At each end of a robot's waist travel an iron nose meets a steel stop block, and a cushion on the block's flank must soften that knock in a place where grease and metal dust are about. The flank is flat, 38 mm long and 20 mm high, and can be milled back to suit a cushion up to 8 mm thick; the nose lands flat on about 325 mm² of it, centred about 140 mm from the waist axis, and a stalled motor then presses with 850 N m. Contacts are rare, there are two flanks to a robot, and 800 cushions are needed a year.

The stalled motor pushes with 850 / 0.14 = 6.1 kN, which over 325 mm² is 19 MPa. The pad covers the flank, so all of that goes through it to the steel. NBR of 70 Shore A, about 10 MPa stiff in a pad of this shape, would be squeezed to less than half its thickness and would soon split. So the pad must be polyurethane of 95 Shore A, about 75 MPa stiff in this shape: it gives by 19 / 75, a quarter of its thickness or 1.3 mm, and springs back.

Polyurethane stands grease as well as NBR does. The shape is a plain rectangle, 38 x 19 mm, cut from 5 mm sheet by water jet, so there is no mould to pay for; a laser would char the edge and give off poisonous fumes. It fills the length of the flank and stays 1 mm short of its height, which leaves room at the foot of the block. The corners have a 2 mm radius, so they are less likely to start peeling. There are no holes: a screw head would stand in the way of the nose, and the flat back gives glue the whole face.

The part in FreeCAD (millimetres):

```python
"""Stop pad."""

import FreeCAD as App
import Part
from FreeCAD import Vector

PAD = (19, 9.5, 2)  # half length, half width, corner radius
PAD_T = 5

u, v, r = PAD
pad = Part.makeBox(2 * u, 2 * v, PAD_T, Vector(-u, -v, 0))
corners = [e for e in pad.Edges if e.BoundBox.ZLength > PAD_T / 2]

result = pad.makeFillet(r, corners)
Part.show(result)
```
